We need a barrier between slurry and silicone oil in the foot of a pressure gauge. It must pass on the pressure and let nothing through.

It is joined all round to a stainless 316 flange, in a recess 62 mm across. The seat is a flat ring from 57 to 62 mm diameter, 0.6 mm behind the flange's sealing face, and nothing may project past that face. Inside 57 mm the flange has a hollow 1 mm deep at the centre, which will be cut to match your shape.

It has to displace 0.5 cm³ of oil and use up little pressure doing so: the whole gauge may err by only 0.04 MPa. Both sides normally see the same pressure, up to 2.5 MPa. If the oil is lost, 3.125 MPa presses it into the hollow. The slurry is mildly acidic. Quantity: 2,000 a year.

Softness decides this part. A flat 0.1 mm foil, free over 57 mm, would need about 3 × 193,000 × 0.1 × 1³ / 28.5⁴ = 0.09 MPa to reach the bottom of the hollow. In use it displaces only 0.5 cm³, a bulge of at most 3 × 500 / (π × 28.5²) = 0.59 mm, which takes up to 0.09 × 0.59³ = 0.018 MPa: still nearly half the gauge's whole error. I press four rings of waves into it, 5 mm in pitch and 0.5 mm high, so that it unfolds rather than stretches.

The material is 316, which stands the slurry and welds to the flange. The disc is cut from foil and corrugated in a die. The waves are shallow and made of tangent arcs, without a sharp fold.

They run from radius 6 to 26. Outside them the rim stays flat to 30.5, so it lies closely on the seat for a weld round its edge and leaves 0.5 mm to the recess wall. If the oil is lost, the matching hollow carries the foil.

The part in FreeCAD (millimetres):

```python
"""Diaphragm. z = 0 is the middle of the flat rim's thickness, 0.55 mm behind the flange's sealing face; the waves rise toward +z, into the hollow."""

import math

import FreeCAD as App
import Part
from FreeCAD import Vector

FOIL_D, FOIL_T, WAVE_START, WAVE_PITCH, WAVE_H, WAVES = 61, 0.1, 6, 5, 0.5, 4


def foil_points(offset):
    """Ends of the arcs of the corrugated foil, offset from its middle line."""
    slope = 2 * math.atan2(0.5 * WAVE_H, 0.25 * WAVE_PITCH)
    dx, dz = offset * math.sin(slope), offset * math.cos(slope)
    points = [Vector(WAVE_START, 0, offset)]
    for i in range(WAVES):
        x = WAVE_START + i * WAVE_PITCH
        points.append(Vector(x + 0.25 * WAVE_PITCH - dx, 0, 0.5 * WAVE_H + dz))
        points.append(Vector(x + 0.75 * WAVE_PITCH + dx, 0, 0.5 * WAVE_H + dz))
    points.append(Vector(WAVE_START + WAVES * WAVE_PITCH, 0, offset))
    return points


def tangent_arcs(points, tangent):
    """Arcs through the points, each tangent to the one before; the first sets out along the unit vector tangent."""
    arcs = []
    for start, end in zip(points, points[1:]):
        chord = end - start
        along = chord * (1 / chord.Length)
        cosine = tangent.dot(along)
        bulge = (tangent - along * cosine) * (0.5 * chord.Length / (1 + cosine))
        arcs.append(Part.Arc(start, (start + end) * 0.5 + bulge, end).toShape())
        tangent = along * (2 * cosine) - tangent
    return arcs


radius = FOIL_D / 2
top = foil_points(FOIL_T / 2)
bottom = foil_points(-FOIL_T / 2)[::-1]

# The section of the foil: out along the top, back along the bottom
top_center, bottom_center = Vector(0, 0, FOIL_T / 2), Vector(0, 0, -FOIL_T / 2)
top_rim, bottom_rim = Vector(radius, 0, FOIL_T / 2), Vector(radius, 0, -FOIL_T / 2)
edges = [Part.makeLine(top_center, top[0])]
edges += tangent_arcs(top, Vector(1, 0, 0))
edges += [
    Part.makeLine(top[-1], top_rim),
    Part.makeLine(top_rim, bottom_rim),
    Part.makeLine(bottom_rim, bottom[0]),
]
edges += tangent_arcs(bottom, Vector(-1, 0, 0))
edges += [
    Part.makeLine(bottom[-1], bottom_center),
    Part.makeLine(bottom_center, top_center),
]
section = Part.Face(Part.Wire(edges))

result = section.revolve(Vector(0, 0, 0), Vector(0, 0, 1), 360)
Part.show(result)
```
